- Holds 24 sample tubes in a thermal cycler at 4 to 99 °C. With 170 W pumped it must average 4.5 °C/s heating and 4 °C/s cooling.
- Datum: centre of the sole, z up, mm.
- Tubes: eight columns by three rows, 9 pitch; 17° cone, 6 across at 11 above the tip. Tips must sit at z 1 to 3.5.
- Below: two 40 × 40 Peltier modules at x ±22.5, on graphite pads that slide.
- Clamping: M2.5 screws at x ±14.5 and ±30.5, y ±22.5, 240 N each, on 6 mm disc springs.
- A frame, opening 84 × 35, presses a gasket 87.6 × 38.6 outside, 77.4 × 32.4 inside, from 2 to 1.6 thick. Its lip is at z 3.6.
- From below: a sensor bead, 1.44 × 4.8, at the centre; a thermal fuse touches the sole at y −4.5.
- The lid presses down with up to 98 N.
- Condensate; 70% ethanol.
- 1,500 a year.

Mass decides this part. At 4.5 °C/s, 170 W can heat 170 / 4.5 = 38 J/K, which is 42 g of aluminium. A solid block of this outline weighs about 75 g and would manage only 2.5 °C/s.

It is therefore milled from 6061 with pockets between the wells, down to a 1 mm floor. The body is 7 mm high, and each well rises from it as a chimney to 11.5 mm. That leaves 14.6 cm³, or 39 g and 35 J/K: 170 / 35 = 4.9 °C/s. Nickel plating protects it from condensate.

The wells have the tubes' 17° cone with a 5.6 mm mouth, so tubes wedge on the wall with 0.9 mm of air under their tips. Chimneys 6.3 mm across leave a 0.35 mm rim.

A 2 mm flange carries the gasket. Only its eight ears reach out to the screws. The sensor's bore sits in the solid metal between the two middle wells.

The model, in build123d:

```python
"""Block."""

import math
from build123d import *

def tan(degrees):
    return math.tan(math.radians(degrees))


SIDES = (-1, 1)
UP, DOWN = (Align.CENTER, Align.CENTER, Align.MIN), (Align.CENTER, Align.CENTER, Align.MAX)
CUT = Mode.SUBTRACT
PITCH, COLUMNS, WELL_ROWS = 9, 8, 3
WELL_D, WELL_DEPTH, WELL_CONE = 5.6, 10.6, 17
CHIMNEY_D, BLOCK_H, BODY, BODY_H, BODY_EDGE = 6.3, 11.5, (77, 32, 3), 7, 0.5
FLANGE, FLANGE_T = (88, 41, 4), 2
POCKET, POCKET_L, POCKET_R, EDGE_POCKET = 5.6, 7.6, 2, 3
POCKET_FLOOR = 1
MODULE_X = 22.5
LEAD_X = 15
SENSOR_D = 1.5
SENSOR_IN = 5
BLOCK_SCREWS = [(s * MODULE_X + u * 8, t * 22.5) for s in SIDES for u in SIDES for t in SIDES]
EAR_R = 3.2


def blind_hole(d, depth, core, core_depth):
    """A tapped or reamed hole from z = 0 upward, with the drilled hole and its point beyond it."""
    with BuildPart() as hole:
        Cylinder(d / 2, depth, align=UP)
        Cylinder(core / 2, core_depth, align=UP)
        with Locations((0, 0, core_depth)):
            Cone(core / 2, 0, 0.3 * core, align=UP)
    return hole.part


def block_flange():
    with BuildSketch() as flange:
        RectangleRounded(*FLANGE)
        with Locations([(x, 0) for x, y in BLOCK_SCREWS if y > 0]):
            SlotCenterToCenter(2 * BLOCK_SCREWS[1][1], 2 * EAR_R, rotation=90)
        fillet([v for v in flange.vertices() if abs(abs(v.Y) - FLANGE[1] / 2) < 0.01 and abs(v.X) < MODULE_X + LEAD_X], 1.5)
    return flange.sketch


with BuildPart() as block:
    extrude(block_flange(), FLANGE_T)
    with BuildSketch():
        RectangleRounded(*BODY)
    extrude(amount=BODY_H)
    chamfer(block.edges().group_by(Axis.Z)[-1], BODY_EDGE)
    with BuildSketch(Plane.XY.offset(POCKET_FLOOR)):  # pockets lower the mass that is heated
        with GridLocations(PITCH, PITCH, COLUMNS - 1, WELL_ROWS - 1):
            RectangleRounded(POCKET, POCKET, POCKET_R)
            SlotOverall(POCKET_L, 2 * POCKET_R)
        with GridLocations(PITCH, WELL_ROWS * PITCH, COLUMNS - 1, 2):
            SlotOverall(POCKET_L, EDGE_POCKET)
        with GridLocations(COLUMNS * PITCH, PITCH, 2, WELL_ROWS - 1):
            SlotOverall(POCKET_L, EDGE_POCKET, rotation=90)
        with GridLocations(COLUMNS * PITCH, WELL_ROWS * PITCH, 2, 2):
            Circle(EDGE_POCKET / 2)
    extrude(amount=BODY_H, mode=CUT)
    with Locations((0, 0, BLOCK_H)), GridLocations(PITCH, PITCH, COLUMNS, WELL_ROWS):
        Cylinder(CHIMNEY_D / 2, BLOCK_H - BODY_H, align=DOWN)
        Cone(WELL_D / 2 - WELL_DEPTH * tan(WELL_CONE / 2), WELL_D / 2, WELL_DEPTH, align=DOWN, mode=CUT)
    with Locations(BLOCK_SCREWS):
        Hole(1.5)
    add(blind_hole(SENSOR_D, SENSOR_IN, SENSOR_D, SENSOR_IN), mode=CUT)  # for the sensor, between the middle wells

result = block.part
```
